A servo motor drives the elbow of a welding robot through this pinion, at up to 3,600 rpm and 6.3 N m peak, in oil. Measured from the motor's flange face, the shaft has a 14.02 mm seat from 5 to 27 mm with a shoulder at its start, a 5 mm wide key 18 mm long and an M5 thread in its end; the mating wheel, 92 teeth of module 1.5, lies from 16 to 26 mm at 90 mm centres. Motor and pinion go in together through a 48 mm bore, and 400 are needed a year.

The centres give 2 × 90 / 1.5 - 92 = 28 teeth. The tip circle is then 45 mm, which passes the 48 mm bore, so the motor can be drawn out with its pinion on.

The wheel is only 10 mm wide, but I make the pinion 22 mm long, the full length of the seat. It reaches from the shaft's shoulder to the shaft's end, where a screw and washer hold it without a spacer. One plain cylinder is also easy to hob. The 14 mm bore is 0.02 mm tight on the shaft, so the pinion is warmed and drawn on by the end thread, and the motor bearings take no force. The keyway leaves almost 10 mm of steel under the teeth.

Tooth force is 6.3 / 0.021 = 300 N, which is light. I still case-harden 16MnCr5, because wear at this speed would add to the play of the joint.

The part in CadQuery (millimetres):

```python
"""Elbow pinion. z = 0 is its end at the shaft's end, 27 mm from the motor's flange face, and z runs toward the motor."""

import math
import cadquery as cq

MOTOR_SHAFT = 14
STAGE_ELBOW = (1.5, 28, 92)  # module, pinion, wheel
KEY = (5, 5, 3)  # DIN 6885 section: width, height, depth in the shaft
BACKLASH = 0.1
THINNING = BACKLASH / 2
WIDTH = 22


def polar(radius, angle):
    return (radius * math.cos(math.radians(angle)), radius * math.sin(math.radians(angle)))


def tip(module, teeth):
    return module * (teeth / 2 + 1)


def keyway_top(bore):
    return bore / 2 + KEY[1] - KEY[2] + 0.2


def toothed_bar(module, teeth, width):
    """20 degree involute teeth, the first of them on +x, reaching past the tip circle."""
    pitch, pressure = module * teeth / 2, math.radians(20)
    base, root, top = pitch * math.cos(pressure), pitch - 1.25 * module, pitch + 1.1 * module
    radii = [base + (top - base) * (k / 5) ** 1.5 for k in range(6)]

    def half(radius):
        roll = math.acos(min(base / radius, 1))
        return math.degrees((math.pi / 2 - THINNING / module) / teeth + math.tan(pressure) - pressure - math.tan(roll) + roll)

    profile = cq.Workplane("XY").moveTo(*polar(root, -half(base)))
    for k in range(teeth):
        middle = k * 360 / teeth
        rising = [polar(r, middle - half(r)) for r in radii]
        falling = [polar(r, middle + half(r)) for r in reversed(radii)]
        if k > 0:
            profile = profile.lineTo(*polar(root, middle - half(base)))
        profile = (
            profile.lineTo(*rising[0])
            .spline(rising[1:], includeCurrent=True)
            .lineTo(*falling[0])
            .spline(falling[1:], includeCurrent=True)
            .lineTo(*polar(root, middle + half(base)))
        )
    return profile.close().extrude(width)


def keyed_gear(module, teeth, bore, width):
    blank = (
        cq.Workplane("XY")
        .circle(tip(module, teeth))
        .circle(bore / 2)
        .extrude(width)
        .faces("|Z")
        .edges()
        .chamfer(0.5)
    )
    keyway = cq.Workplane("XY").box(keyway_top(bore), KEY[0], width, centered=(False, True, False))
    return blank.intersect(toothed_bar(module, teeth, width)).cut(keyway)


ELBOW_PINION = (*STAGE_ELBOW[:2], MOTOR_SHAFT, WIDTH)

result = keyed_gear(*ELBOW_PINION)
```
